This is the top surface of a drone's left rear wing, 1,102 mm from the fuselage side to the tip, and the crew's hands rest on it as often as the air does. The section has four-digit thickness, 42 mm on a chord of 256, over a parabolic camber line 5 mm high. A solid leading edge has a rebate that begins 4.5 mm from the front, ribs stand every 130 mm and stringers at most 54 mm apart, and the lower skin meets it at the trailing edge. A 6 mm spacer for a screw comes up flush, 114 mm behind the leading edge and 20 mm from the tip. Suction reaches about 0.6 kPa, in sun and dew; 40 a year.

The surface curves in one direction only, so a flat sheet can be bent to it and no mould is needed. Birch aircraft plywood 0.8 mm thick is light and takes paint.

- Over a 54 mm panel the suction gives about 0.5 × 0.0006 × (54/0.8)² = 1.4 MPa. Air load is no problem; handling and a true surface matter more.
- The tightest bend is at the front edge, with a radius of about 22 mm. There the outer fibres stretch by 0.8/44 = 1.8 %, so the sheet is bent hot over a form, with its face grain along the span.
- The sheet starts in the rebate at 4.5 mm and leaves the sharper nose to the solid edge.
- It is one piece from root to tip, with no joint to fair.
- The only hole is 6.2 mm, for the spacer and its glue, cut while the sheet is flat.
- Paint seals it against dew.

The part in build123d (millimetres):

```python
"""Left rear upper skin. x = 0 is the middle of its length, with the tip toward -x; y runs aft from the leading edge, and z up from the chord line."""

import math
from build123d import *

HALF = 258
REAR_TIP = 1360
GLUE = 0.1
CHORD, THICK, CAMBER = 256, 42, 5
SKIN, SKIN_FROM = 0.8, 4.5  # face grain along the span; it starts in the leading edge's rebate
AXLE_AT = (114, 5)
CROSS_AT = 20
PILLAR = (6, 3.2, 7)


def aerofoil(side, depth=0.0, end=CHORD, start=0.0):
    """Points of the upper (1) or lower (-1) surface, or of a line so deep under it. Four-digit thickness on a parabolic camber line."""
    def surface(s):
        u = s * s
        half = 5 * THICK * (0.2969 * s - 0.126 * u - 0.3516 * u**2 + 0.2843 * u**3 - 0.1036 * u**4) + SKIN * u
        return Vector(u * CHORD, half + side * 4 * CAMBER * u * (1 - u))

    first, last = math.sqrt(start / CHORD), math.sqrt(end / CHORD)
    points = [] if start else [(depth, 0)]
    for s in (first + (last - first) * k / 20 for k in range(len(points), 21)):
        way = (surface(s + 1e-5) - surface(s)).normalized()
        point = surface(s) + Vector(way.Y, -way.X) * depth
        points.append((point.X, side * point.Y))
    return points[:-1] + [(end, points[-1][1])]


def wing_skin_middle(side):
    return Edge.make_spline([Vector(at) for at in aerofoil(side, SKIN / 2, start=SKIN_FROM)])


def wing_skin_holes(side, tip, ends):
    """For the screw's spacer, at the left (-1) or right (1) end: planes on the outer face, and the hole's diameter."""
    places = [skin_hole(wing_skin_middle(side), end * ((tip - HALF) / 2 - CROSS_AT), AXLE_AT[0], side) for end in ends]
    return [(place.offset(SKIN / 2), PILLAR[0] + 2 * GLUE) for place in places]


def on_line(line, y):
    """The point of a line at that y, and the way square to it, upward."""
    low, high = 0, 1
    for _ in range(30):
        t = (low + high) / 2
        low, high = (t, high) if (line @ t).X < y else (low, t)
    return line @ t, Vector(-(line % t).Y, (line % t).X)


def skin_hole(line, x, y, outward):
    """A plane on the given line, at that x and y, whose z points out of the wing."""
    point, normal = on_line(line, y)
    return Plane((x, point.X, point.Y), x_dir=(1, 0, 0), z_dir=Vector(0, normal.X, normal.Y) * outward)


side = 1
tip = REAR_TIP
ends = [-1]

outer, inner = aerofoil(side, start=SKIN_FROM), aerofoil(side, SKIN, start=SKIN_FROM)
with BuildPart() as skin:
    with BuildSketch(*[Plane.YZ.offset(end * (tip - HALF) / 2) for end in (-1, 1)]):
        with BuildLine():
            Spline(*outer)
            Spline(*inner)
            Line(outer[0], inner[0])
            Line(outer[-1], inner[-1])
        make_face()
    loft(ruled=True)
    for place, d in wing_skin_holes(side, tip, ends):
        with Locations(place):
            Hole(d / 2, 4)

result = skin.part
```
